On a quadcopter built for 300 km/h, each motor mount and its arm need a smooth cover on the side that meets the air. Datum: motor axis, in the arm's front face; x points away from the body, in mm.

- Arm: 10 wide, 6 thick, widening from x -74 to 15.4 at x -80. It ends in a round pad of radius 13.5, cut back to x -5 on both sides of the arm to let the wires by.
- Motor behind the pad: 33 across. Its turning part starts at z -13.5.
- M3 threads in the motor at radius 9.5. Those at 0, 90 and 270 degrees are free for the cover. The one at 180 already holds a screw with a head 5.5 across and 3 high.
- Three 2.3 wires come round the pad and lie side by side along the arm.
- The body's skin crosses at x -79. The cover reaches just inside it, through an opening 16 wide and 8.5 high.
- Air load: about 4 N on the end.
- Outdoors, full sun.
- 800 a year.

Air meets the motor first, so the cover's end is a hemisphere of 16.5 mm radius, the same as the motor behind it. An 11 mm skirt wraps the pad and stops 2.5 mm short of the turning part.

Along the arm runs an arch 6 mm high with a 1.2 mm wall. Its channel is 7.6 mm wide, and the three wires need 7.1. A wider mouth under the dome gathers them, and the arch grows with the arm toward the body.

Three screws hold the cover through floors 2 mm thick, at the bottom of 6.2 mm wells. Bosses and short ribs tie the floors to the wall. The floors are plastic, so these screws can only be snug, and the fourth one clamps the motor hard.

The hollow shape suits a filament print with the arm face down, but not without support. It stands on the skirt's rim, so the arch and the screw floors start 11 mm above the bed and must be held up, as must the dome's crown. The support comes out through the open underside. It is ASA for the sun, and filled solid round the screws.

The model, in FreeCAD:

```python
"""Front fairing. Its origin lies on the motor's axis, in the arm's front face; +x points away from the body."""

import math
import FreeCAD as App
import Part
from FreeCAD import Vector

MOTOR_SQUARE = 165
ARM_REACH = MOTOR_SQUARE / math.sqrt(2)
GAP = 0.3  # play between a print and its neighbour
WALL = 1.2
M3_CLEAR = 3.4
WELL_D = 6.2
BOSS_D = 8.6
ARM_W = 10
FLARE_FROM, FLARE_TO, FLARE_R = 42.5, 36.5, 8
MOTOR_CIRCLES = (16, 19)  # the two standard M3 patterns of FPV motors
MOTOR_SCREW_R = MOTOR_CIRCLES[1] / 2
DOME_R, SKIRT_H, DOME_BLEND, DOME_FLOOR = 16.5, 11, 3.5, 2
FUNNEL = ((-17, 3.7), (-12.5, 6.5))  # x and half width of the wire channel's mouth
FRONT_H, FRONT_ROOT, FRONT_RISE = 6, 34.5, 0.7


def polar(r, angle):
    return r * math.cos(math.radians(angle)), r * math.sin(math.radians(angle))


DOME_SCREWS = [polar(MOTOR_SCREW_R, a) for a in (0, 90, 270)]


def flare_stations():
    """Places along the arm's root, each with how far the arm has widened there."""
    places = [FLARE_FROM + (FLARE_TO - FLARE_FROM) * k / 4 for k in range(5)]
    return [(x, FLARE_R - math.sqrt(FLARE_R**2 - (FLARE_FROM - x) ** 2)) for x in places]


def arch(x, half, height, foot=0):
    """A front fairing's section at x: upright sides under a half circle."""
    shoulder = max(height - half, 0.2)
    sides = Part.makePolygon([
        Vector(x, -half, shoulder),
        Vector(x, -half, foot),
        Vector(x, half, foot),
        Vector(x, half, shoulder),
    ])
    top = Part.Arc(Vector(x, half, shoulder), Vector(x, 0, height), Vector(x, -half, shoulder))
    return Part.Wire(sides.Edges + [top.toShape()])


half = ARM_W / 2


def beam(inset):
    # the sections reach below z = 0 and are trimmed there, which leaves a flat underside
    sections = [
        arch(x - ARM_REACH, half + grown - inset, FRONT_H + grown * FRONT_RISE - inset, -1)
        for x, grown in flare_stations()
    ]
    flare = Part.makeLoft(sections, True, False, False, 8)
    outer = Part.Face(sections[0]).extrude(Vector(ARM_REACH - FLARE_FROM - MOTOR_SCREW_R, 0, 0))
    root = Part.Face(sections[-1]).extrude(Vector(FRONT_ROOT - FLARE_TO, 0, 0))
    below = Part.makeBox(ARM_REACH, 4 * ARM_W, 2, Vector(-ARM_REACH, -2 * ARM_W, -2))
    return flare.multiFuse([outer, root]).cut(below).removeSplitter()


def dome(r, drop):
    solid = Part.makeSphere(r, Vector(0, 0, 0), Vector(0, 0, 1), 0, 90, 360)
    if drop:
        solid = solid.fuse(Part.makeCylinder(r, drop, Vector(0, 0, -drop))).removeSplitter()
    return solid


bosses = []
for x, y in DOME_SCREWS:  # ribs from each boss to the wall
    rib = Part.makeBox(BOSS_D, BOSS_D / 2, DOME_R, Vector(0, -BOSS_D / 4, 0))
    boss = Part.makeCylinder(BOSS_D / 2, DOME_R).fuse(rib).removeSplitter()
    boss = boss.rotated(Vector(0, 0, 0), Vector(0, 0, 1), math.degrees(math.atan2(y, x)))
    boss = boss.translated(Vector(x, y, 0))
    bosses.append(boss.common(dome(DOME_R - WALL / 2, 1)))

fairing = dome(DOME_R, 0).fuse(beam(0)).removeSplitter()
blend_edges = [
    e for e in fairing.Edges
    if all(abs(v.Point.Length - DOME_R) < 0.01 and v.X < -DOME_R / 2 for v in e.Vertexes)
    and e.BoundBox.ZMax > 0.05
]
fairing = fairing.makeFillet(DOME_BLEND, blend_edges)
fairing = fairing.fuse(Part.makeCylinder(DOME_R, SKIRT_H, Vector(0, 0, -SKIRT_H))).removeSplitter()
fairing = fairing.cut(dome(DOME_R - WALL, SKIRT_H)).removeSplitter()
rim = [
    e for e in fairing.Edges
    if e.BoundBox.ZMax < -SKIRT_H + 0.01 and e.Length < 2 * math.pi * (DOME_R - WALL / 2)
]
fairing = fairing.makeChamfer(GAP, rim)
fairing = fairing.cut(beam(WALL))  # the wire channel
fairing = fairing.cut(Part.makeLoft([arch(x, wide, wide + FRONT_H - ARM_W / 2) for x, wide in FUNNEL], True, True))
slot_w = ARM_W + 2 * GAP
fairing = fairing.cut(Part.makeBox(2 * DOME_R, slot_w, SKIRT_H, Vector(-2 * DOME_R, -slot_w / 2, -SKIRT_H)))
fairing = fairing.multiFuse(bosses).removeSplitter()
for x, y in DOME_SCREWS:
    fairing = fairing.cut(Part.makeCylinder(M3_CLEAR / 2, DOME_R, Vector(x, y, 0)))
    fairing = fairing.cut(Part.makeCylinder(WELL_D / 2, DOME_R - DOME_FLOOR, Vector(x, y, DOME_FLOOR)))

result = fairing.removeSplitter()
Part.show(result)
```
